For the end of a robot thumb, design the body that presses goods against the fingers with 15 N, centred 20.5 mm above the end joint's pin, without marking or slipping. It goes on a steel core whose oval face, 17.4 x 15.8 mm, lies 4.2 mm above the pin and is centred 2.6 mm behind it. A flat tongue rises from the face, 2.2 to 5.0 mm behind the pin, 10 mm wide at its foot, with a round end of 4 mm radius at height 22.5; its front and back edges are rounded to 1 mm. Two 3.5 mm holes pass through the tongue from front to back, at heights 11 and 17.5. The body must not pull off under 15 N along the thumb; 2,000 are made yearly.

I mould this body in silicone straight on to the core: it is soft, grips smooth goods, and needs no fastener. Rubber fills the tongue's two holes. Pulled along the thumb, the plugs shear on four faces of 9.6 mm², so 15 N make 0.4 MPa.

The outside begins as an oval 18 x 16.4 mm, 0.3 mm proud of the steel face all round, so goods meet rubber and not an edge. It narrows to a blunt end at 25.5 mm, 3 mm beyond the tongue.

The grip presses at height 20.5, where almost 5 mm of rubber lie in front of the tongue; lower down it is over 6 mm. Behind there is less, since nothing is gripped there. The pad is smooth and broad, with every section a simple oval, so a two-part mould opens round it easily.

The part in CadQuery (millimetres):

```python
"""Thumb cover."""

import math
import cadquery as cq

THUMB_FLANGE = (3, 4.2)
THUMB_BLADE_Y, THUMB_KEY_D, THUMB_KEYS = (2.2, 5), 3.5, (11, 17.5)
THUMB_ROWS = [(4.2, 2.6, 9, 8.2), (10, 2.5, 8.5, 7.6), (16, 2.5, 7.5, 6.6), (20.5, 2.6, 6.2, 5.3), (24, 2.8, 4.1, 3.3), (25.5, 2.8, 1.2, 1)]


def full(turn, fullness):
    """A point of the unit oval: fullness 2 is a circle, 6 nearly a square."""
    u, v = math.cos(turn), math.sin(turn)
    radius = (abs(u) ** fullness + abs(v) ** fullness) ** (-1 / fullness)
    return radius * u, radius * v


def oval(z, y, half_u, half_v, fullness=2.4):
    points = [cq.Vector(half_u * u, y + half_v * v, z) for u, v in (full((k + 1) * math.tau / 16, fullness) for k in range(16))]
    curve = cq.Edge.makeSpline(points, periodic=True, parameters=list(range(17)))
    ends = [0, curve.paramAt(1 / 3), curve.paramAt(2 / 3), 16]
    return cq.Wire.assembleEdges([curve.trim(a, b) for a, b in zip(ends, ends[1:])])


def tip_body(rows):
    return cq.Workplane(obj=cq.Solid.makeLoft([oval(*row) for row in rows]))


def thumb_blade():
    near, far = THUMB_BLADE_Y
    half, foot = 5, THUMB_FLANGE[0] + 0.5
    top, r = 18.5, 4
    # the sides run from the foot's corners tangentially into the round top
    lean = math.atan2(top - foot, -half) - math.acos(-r / math.hypot(half, top - foot))
    u, v = r * math.cos(lean), top + r * math.sin(lean)
    return (
        cq.Workplane("XZ", origin=(0, far, 0))
        .moveTo(-half, foot)
        .lineTo(half, foot)
        .lineTo(u, v)
        .threePointArc((0, top + r), (-u, v))
        .close()
        .extrude(far - near)
        .edges("not(|Y or <Z)")
        .fillet(1)
    )


# the rubber flows through them
thumb_keys = (
    cq.Workplane("XZ", origin=(0, THUMB_BLADE_Y[1], 0))
    .pushPoints([(0, z) for z in THUMB_KEYS])
    .circle(THUMB_KEY_D / 2)
    .extrude(3.5)
)

cover = tip_body(THUMB_ROWS).cut(thumb_blade().cut(thumb_keys))

result = cover
```
